The wearer unlocks a prosthetic hand from its socket with the other hand alone, by feel. This piece is what the fingers take hold of, outside the wrist's collar. Positions run along the wrist's axis from the hand's rear face.

- Collar: 41 mm in diameter. The piece slides on it by 2.5 mm toward the hand, and turns 12 degrees.
- It drives an inner lock through three shouldered screws, 120 degrees apart, at 6.2 mm. Their shoulders are 3 mm in diameter and end at a radius of 21.7 mm; they must not catch the skin or the glove.
- The hand's rear face is at 0, and the forearm socket's rim at 10.5 mm.
- Springs resist with 6 to 13 N.
- Sweat and daily handling.
- 200 a year.

A lever or button would have to be found first. A full ring can be pinched from any side, so I turn one from aluminium tube and knurl it for the 13 N pull.

The bore is 41.1 mm, which slides and turns freely on the collar. The outside is 43.5 mm: the screws then end just below the surface, and the wrist grows by little. That leaves a 1.2 mm wall, enough for a ring backed by the collar.

It lies from 2.8 to 8.6 mm. Drawn back by 2.5 mm it still clears the hand's rear face by 0.3, and at rest it keeps 1.9 mm from the socket's rim. Three 3.1 mm holes take the screws' shoulders.

Knurling would crush so thin a ring, so it is done while the wall is still thick, and the bore is finished afterwards. Anodising protects it from sweat.

CAD program (CadQuery, mm):

```python
"""Release ring. Knurled; pinched from any side and drawn toward the hand, it frees the plug. Turned there, it stays open while the hand is plugged in."""

import cadquery as cq

BREAK, PIN_BREAK = 0.3, 0.2  # lead-in chamfers
RING_D, RING_BORE, RING_START, RING_END = 43.5, 41.1, 2.8, 8.6
TAB_TURNS = (0, 120, 240)
STUD_Z = 6.2
STUD_HOLE = 3.1


def ring(bore, outside, start, end, inner=BREAK, outer=BREAK):
    """A ring with broken edges."""
    r, R = bore / 2, outside / 2
    return (
        cq.Workplane("XZ")
        .polyline([(r + inner, start), (R - outer, start), (R, start + outer), (R, end - outer), (R - outer, end), (r + inner, end),
                   (r, end - inner), (r, start + inner)])
        .close()
        .revolve(360, (0, 0), (0, 1))
    )


release = ring(RING_BORE, RING_D, RING_START, RING_END, PIN_BREAK, BREAK)

stud_hole = cq.Workplane("XZ", origin=(0, 0, STUD_Z)).circle(STUD_HOLE / 2).extrude(RING_D)
for turn in TAB_TURNS:
    release = release.cut(stud_hole.rotate((0, 0, 0), (0, 0, 1), turn))

result = release
```
